- Function: a sliding catch that holds a hand-turned toothed wheel in steps, in a mower's height setting.
- Datum: the wheel's axis, and the flat plate that carries wheel and catch.
- Wheel: 30 teeth, 28 mm radius at the root, about 31 at the tip, 3.6 thick, lying on the plate. Flanks near 45°.
- Guide: two walls 12.4 apart, from 35 to 62 from the axis, with lips 3.9 above the plate.
- Spring: stainless, 5 mm outside, 0.6 wire, 10 active coils, 20 long when free. Its axis lies 2.5 above the plate; it pushes toward the wheel and rests on a fixed seat 74 from the axis. It must press with about 5 N at rest and can't be allowed to wander off the catch.
- Stroke 3 mm, some thousands of clicks, dry, without later greasing.
- 100,000 a year.

Acetal slides dry on the plate and over the teeth, and a flat moulding costs next to nothing, so the catch is a plain 3.6 mm plate, as thick as the teeth.

- **Nose:** a V with a 1 mm round tip. Its flanks are steeper than the teeth's, so the tip settles in the gap and rides out either way.
- **Body:** 12 mm wide, 0.2 free at each side and 0.3 under the lips. Its parallel part is 23 mm long, nearly twice the width, so that a sideways push from a tooth doesn't jam it.
- **Spring:** with the nose seated in a gap, the back face stands 57.6 mm from the axis, which leaves the spring 16.4 mm. Squeezed 3.6 mm at about 1.33 N/mm, it gives 4.8 N.
- **Tail:** a prong 2.6 x 2.2 mm and 6 long enters the coil's 3.8 mm bore and keeps it in line. Its underside is raised 1.4 mm to sit on the spring's axis.

CAD program (OpenSCAD, mm):

```openscad
// Pawl. The wheel's axis is the z axis, the plate's top lies at z = 166, and the nose points to +y. It is drawn 0.4 short of its seat between the teeth.

$fn = 96;

FRAME_Z = [163, 166];
PAWL_Y = [-28.6, -58];
PAWL_W = 12;
PAWL_T = 3.6;

nose = PAWL_Y[0];
back = PAWL_Y[1];
w = PAWL_W / 2;
z0 = FRAME_Z[1];

tip = nose + 0.45;      // where the nose's flanks would meet
nose_r = 1;
flank = atan2(4.6, tip + 34);    // angle of a flank to the y axis
nose_y = tip - nose_r / sin(flank);
nose_steps = 32;

tail_w = 2.6;
tail_l = 6;
tail_r = 0.6;
tail_gap = 1.4;         // clearance between the plate and the tail

module body() {
    polygon(concat(
        [[-w, back], [w, back], [w, -35], [4.6, -34]],
        [for (i = [0 : nose_steps])
            let (a = flank + (180 - 2 * flank) * i / nose_steps)
            [nose_r * cos(a), nose_y + nose_r * sin(a)]],
        [[-4.6, -34], [-w, -35]]
    ));
}

module tail() {
    hull() {
        for (x = [-1, 1])
            translate([x * (tail_w / 2 - tail_r), back - tail_l + tail_r])
                circle(tail_r);
        // runs 1 into the body
        translate([-tail_w / 2, back])
            square([tail_w, 1]);
    }
}

union() {
    translate([0, 0, z0])
        linear_extrude(PAWL_T)
            body();
    translate([0, 0, z0 + tail_gap])
        linear_extrude(PAWL_T - tail_gap)
            tail();
}
```
